Design the floor of a nitrogen-purged storage cabinet, 400 a year: it closes the gas space and passes 4,905 N from five loaded shelves out of the walls into two base channels, while goods slide on it and it is wiped with isopropanol. From its top face, the frame's front plane and the centreline, the side walls lie at ±598.8 mm and the back wall at 647.6 mm; between jamb edges at ±553.6 mm it also closes the front, flush and down to 86 mm, flat from 3 to 17 mm down for the door gaskets. The channels' tall legs prop it 109 and 539 mm back, the rear channel's short leg rises inside the back edge to 24 mm below the top, a post cleat stands at the front centre, and an M22 relief valve passes through 570 mm left and 205 mm back.

Sliding goods would scrape paint off, so the floor is bare stainless 304, laser-cut and folded from 1.2 mm sheet. Rims 45 mm high turn down at the sides and back, where the walls are welded on. Even if the two side rims took the whole shelf load, they would see 4,905 / (2 x 640 x 1.2) = 3.2 MPa on average, and more beside the channels' legs. The same height lets the rear rim lap the channel's short leg by 21 mm, enough for a weld.

The front flange is folded from the same sheet, so no seam runs along the gasket. Its bend has an inside radius of only 1.2 mm, which leaves the flange flat from 2.4 mm down, just before the gasket's band begins at 3 mm. The rims stop short of each other at the corners, so that each can fold freely, and welds close the gaps. A 22.3 mm hole clears the valve's thread.

The part in OpenSCAD (millimetres):

```openscad
// Floor.

$fn = 96;

WALL = 1.2;
WIDTH = 1200;
DEPTH = 650;
BOTTOM = 101;
JAMB = 50;
RETURN = 20;
DECK_RIM = 45;
CORNER_R = 3.6;
FLOOR = 187;
INSIDE_X = WIDTH / 2 - WALL;
INSIDE_Y = DEPTH - 2 * WALL;
VENT = [-570, 205];  // relief valve in the floor, by the left wall
VENT_D = 22;

// Unit normal to the left of the line from a to b.
function normal(a, b) = [a.y - b.y, b.x - a.x] / norm(b - a);

// Arcs of radius r round the centres of the bends, all square and to the left.
function bends(corners, t, r) = [
    for (k = [1 : len(corners) - 2])
        let (m = normal(corners[k - 1], corners[k]), n = normal(corners[k], corners[k + 1]))
            for (i = [0 : $fn / 4])
                let (a = 360 * i / $fn)
                    corners[k] + 2 * t * (m + n) - r * (m * cos(a) + n * sin(a))
];

// A bent strip, centred on the plane. The sheet lies left of the corners; inside radii are t.
module folded(corners, t, length) {
    last = len(corners) - 1;
    outer = bends(corners, t, 2 * t);
    inner = bends(corners, t, t);
    linear_extrude(length, center = true)
        polygon(concat(
            [corners[0]],
            outer,
            [corners[last], corners[last] + t * normal(corners[last - 1], corners[last])],
            [for (i = [len(inner) - 1 : -1 : 0]) inner[i]],
            [corners[0] + t * normal(corners[0], corners[1])]
        ));
}

// Corners of a U that stands on its web.
function trough(w, h) = [[-w / 2, h], [-w / 2, 0], [w / 2, 0], [w / 2, h]];

// The floor, face down, so that its left side is at +x, with rims on three sides and the given front flange between the jambs.
module deck(front) {
    translate([0, INSIDE_Y / 2, 0])
        rotate([90, 0, 0])
            folded(trough(2 * INSIDE_X, DECK_RIM), WALL, INSIDE_Y - 2 * CORNER_R);
    rotate([90, 0, 90]) {
        folded([[RETURN, 0], [INSIDE_Y, 0], [INSIDE_Y, DECK_RIM]], WALL, 2 * INSIDE_X - 5 * WALL);
        folded(concat(front, [[0, 0], [RETURN, 0]]), WALL, WIDTH - 2 * (JAMB - CORNER_R));
    }
    for (side = [-1, 1])  // ears that reach the jambs
        translate([side * (WIDTH - JAMB) / 2, 3 * WALL, WALL / 2])
            cube([JAMB - 7 * WALL, 4 * WALL, WALL], center = true);
}

difference() {
    deck([[0, FLOOR - BOTTOM]]);
    translate([-VENT.x, VENT.y, 0])
        cylinder(d = VENT_D + 0.3, h = 12, center = true);
}
```
